Design the rotating race of a 20 mm shower door wheel. Measured from the plane of the balls' centres, six 3.175 mm balls run on a 10 mm pitch circle round a 7.5 mm hub, whose groove has a 1.75 mm radius and a 6.815 mm floor diameter; they are put in with the hub pushed aside, must then stay in, and need 0.02 mm of radial play, while a 12 mm cage turns with them from 2.5 mm behind the plane to 1.2 mm in front and wants cover from behind. Outside, a polyamide tyre with a tread 1.75 mm to either side of the plane is moulded round the race, needs 1.5 mm of plastic under its crown and must neither creep nor slide off under 125 N of weight and 25 N sideways; the whole wheel may be 5 mm wide, runs wet, and is made 200,000 times a year.

Small balls under 125 N call for a hard raceway, so the ring is 16MnCr5, turned from tube, case hardened and zinc plated. The groove is ground last: zinc would eat up the play. Its bare steel would rust in the wet, so it gets a film of water-resistant grease when the wheel is put together.

The bore is 12.5 mm. That leaves 2.5 mm to the centred hub, too little for a ball to escape, and 5 mm on one side when the hub is pushed over. The groove matches the hub's 1.75 mm radius, with a floor of 6.815 + 2 × 3.175 + 0.02 = 13.185 mm.

The ring is 4.5 mm wide, from 1.75 mm in front of the plane to 2.75 mm behind it, so it covers the cage's back by 0.25 mm. Its flat end faces let the tyre's mould shut on steel.

Round the 15 mm outside runs a 16 mm band, knurled against creep and with 45° flanks against sliding. It leaves 2 mm of plastic under the crown and gives 1.4 mm of steel behind the groove.

CAD program (FreeCAD, mm):

```python
"""Outer ring."""

import FreeCAD as App
import Part
from FreeCAD import Vector

WIDTH = 3.5  # of the tread
BALL_D = 3.175  # 1/8 inch: the largest of which six go in with the hub aside
PITCH_D = 10
RACE_R = 1.75  # groove radius: open enough to keep the balls off the shoulders under 25 N sideways
PLAY = 0.02  # radial, on bare ground steel; held to 0.015 to 0.02 by pairing rings with graded balls
RING_D = 15
RING_BORE = 12.5
RING_W = 4.5  # reaches past the tread at the back, to guard the cage
RING_CHAMFER = 0.1
BAND_D = 16  # band that keys the tyre, knurled on the lathe and drawn plain
BAND_W = 3.5  # at its foot
FACE = WIDTH / 2
BAND_H = (BAND_D - RING_D) / 2
OUTER_RACE = (PITCH_D + BALL_D + PLAY / 2) / 2 - RACE_R  # radius of the groove's centre line

middle = FACE - RING_W / 2
back = FACE - RING_W
band_back = middle - BAND_W / 2
band_front = middle + BAND_W / 2

profile = Part.makePolygon([
    Vector(RING_BORE / 2 + RING_CHAMFER, 0, back),
    Vector(RING_D / 2, 0, back),
    Vector(RING_D / 2, 0, band_back),
    Vector(BAND_D / 2, 0, band_back + BAND_H),
    Vector(BAND_D / 2, 0, band_front - BAND_H),
    Vector(RING_D / 2, 0, band_front),
    Vector(RING_D / 2, 0, FACE),
    Vector(RING_BORE / 2 + RING_CHAMFER, 0, FACE),
    Vector(RING_BORE / 2, 0, FACE - RING_CHAMFER),
    Vector(RING_BORE / 2, 0, back + RING_CHAMFER),
    Vector(RING_BORE / 2 + RING_CHAMFER, 0, back),
])

ring = Part.Face(profile).revolve(Vector(0, 0, 0), Vector(0, 0, 1), 360)
ring = ring.cut(Part.makeTorus(OUTER_RACE, RACE_R))

result = ring
Part.show(result)
```
